This lid closes the control box of a self-riding bicycle and carries its controls. The box is 354 mm long and 200 mm wide. From its centre, x forward, lips 18 mm wide run inward along both long sides, with M4 threads at x = −155, 0 and 155 mm, 88 mm to each side. A screen post stands at x = −31 mm on the centreline, on three 4.2 mm screws on an 18 mm circle, with a 70 mm backing plate below. Its screen tilts about an axis 112 mm up, and the front corner swings on a 112 mm radius. The lid also takes an emergency button (22 mm neck, 40 mm head, 42 mm deep behind) that a person running alongside must always be able to hit, a 12 mm toggle switch, a terminal strip with M3 screws 48 mm apart and two 14 mm cable grommets. Modules fill the box's left side. Dry weather, two a year.

Whoever runs beside the bicycle must be able to hit the stop button at any tilt of the screen. The screen's front corner reaches x = −31 + 112 = 81 mm, so I put the button at 109 mm, where its head begins at 89. It sits 60 mm to the right, clear of the modules on the left.

The box has lips to rest on and stays dry, so the lid needs neither folds nor gasket. It is one flat sheet of 5052, laser-cut with all its holes in one pass. 2 mm is 2.4 times as stiff as 1.5 mm, which helps under the post and the button.

The toggle switch goes behind the post, away from the stop button, so that the two are not confused. Grommets and terminal strip take the space between. The model leaves the edges sharp. They must be broken by about 0.3 mm on both faces after cutting, since the lid is often lifted off by hand.

The model, in CadQuery:

```python
"""Lid."""

import math
import cadquery as cq

CLEAR = {3: 3.4, 4: 4.5, 5: 5.5, 6: 6.6, 8: 9}  # ISO 273 medium
BOX_L = 354
BOX_W = 200
LID_T = 2
LID_SCREWS = [(x, y) for x in (-155, 0, 155) for y in (-88, 88)]
STOP_AT, POST_AT, KEY_AT, STRIP_AT, LID_GROMMETS = (109, -60), (-31, 0), (-112, 0), (62, 5), [(20, -25), (-70, 35)]
POST_PCD = 18


def sin(angle):
    return math.sin(math.radians(angle))


def cos(angle):
    return math.cos(math.radians(angle))


def polar(r, angle, z=0):
    return cq.Vector(r * cos(angle), r * sin(angle), z)


GROMMET_HOLE = 14
SWITCH_D = 22
POST_SCREWS = [cq.Vector(*POST_AT) + polar(POST_PCD / 2, 120 * k) for k in range(3)]
STRIP_SCREWS = [(STRIP_AT[0] + k * 24, STRIP_AT[1]) for k in (-1, 1)]

result = (
    cq.Workplane("XY")
    .box(BOX_L, BOX_W, LID_T, centered=(True, True, False))
    .edges("|Z")
    .fillet(3)
    .faces(">Z")
    .workplane(origin=(0, 0, 0))
    .pushPoints(LID_SCREWS + POST_SCREWS)
    .hole(CLEAR[4])
    .pushPoints(STRIP_SCREWS)
    .hole(CLEAR[3])
    .pushPoints(LID_GROMMETS)
    .hole(GROMMET_HOLE)
    .pushPoints([STOP_AT])
    .hole(SWITCH_D + 0.3)
    .pushPoints([KEY_AT])
    .hole(12.3)
)
```
